Under the turning nut of a hand drill's chuck, a race must cup the balls and spread the nut's thrust of 5,400 N over them. From the nut's flat rear face, which is 32 mm across, the centres of thirty-six 2.5 mm balls lie 2 mm back on a 30 mm circle; the fixed race opposite has a 27.3 mm collar that comes to within 1.5 mm of the nut, and a 33 mm flat whose surface is 3.25 mm away. A plastic sleeve with a bore of about 34.5 mm surrounds it all, the space is greased but not sealed, and yearly need is 200,000.

This race closes the ball ring from outside, so it becomes a shallow cup. It is drawn from 0.75 mm C45 strip, pierced, hardened right through and ground in its track; one thickness suits the press.

The track has a radius of 1.35 mm for balls of 1.25 mm. The skirt comes down 0.5 mm past the balls' centres, so they can't escape outward, and the race is 2.5 mm high in all. That leaves 0.75 mm to the fixed race's flat.

The outside measures 34.2 mm, which clears the sleeve by about 0.15 mm all round. The hole is 28 mm, larger than the 27.3 mm collar, and the plate stays 0.75 mm above that collar. Nothing locates the cup on the nut: the balls centre it, and friction carries it round.

The part in FreeCAD (millimetres):

```python
"""Outer race, drawn about z: the nut's rear face lies at z = 26, and the balls below it."""

import FreeCAD as App
import Part
from FreeCAD import Vector
import math

NUT_Z = 26
BALL_D = 2.5
BALL_CIRCLE = 30
RACE_T, TRACK_R, CONTACT_ANGLE = 0.75, 1.35, 80
RACE_HOLE = 28
RACE_SKIRT = 0.5
BALL_SINK = App.Rotation(Vector(0, 1, 0), -CONTACT_ANGLE).multVec(Vector(TRACK_R - BALL_D / 2, 0, 0))  # from this track's centre to a ball's
BALL_Z = NUT_Z - RACE_T - TRACK_R + BALL_SINK.z

TRACK_CENTRE = Vector(BALL_CIRCLE / 2 - BALL_SINK.x, 0, NUT_Z - RACE_T - TRACK_R)


def track_point(radius, angle):
    """A point of the half section, around the track's centre."""
    a = math.radians(angle)
    return TRACK_CENTRE + Vector(radius * math.cos(a), 0, radius * math.sin(a))


outer_r = TRACK_R + RACE_T
z = BALL_Z - RACE_SKIRT

hole_bottom = Vector(RACE_HOLE / 2, 0, NUT_Z - RACE_T)
hole_top = Vector(RACE_HOLE / 2, 0, NUT_Z)
outer_top, outer_side = track_point(outer_r, 90), track_point(outer_r, 0)
inner_top, inner_side = track_point(TRACK_R, 90), track_point(TRACK_R, 0)
outer_foot = Vector(outer_side.x, 0, z)
inner_foot = Vector(inner_side.x, 0, z)

section = Part.Wire([
    Part.LineSegment(hole_bottom, hole_top).toShape(),
    Part.LineSegment(hole_top, outer_top).toShape(),
    Part.Arc(outer_top, track_point(outer_r, 45), outer_side).toShape(),
    Part.LineSegment(outer_side, outer_foot).toShape(),
    Part.LineSegment(outer_foot, inner_foot).toShape(),
    Part.LineSegment(inner_foot, inner_side).toShape(),
    Part.Arc(inner_side, track_point(TRACK_R, 45), inner_top).toShape(),
    Part.LineSegment(inner_top, hole_bottom).toShape(),
])
race = Part.Face(section).revolve(Vector(0, 0, 0), Vector(0, 0, 1), 360)

result = race
Part.show(result)
```
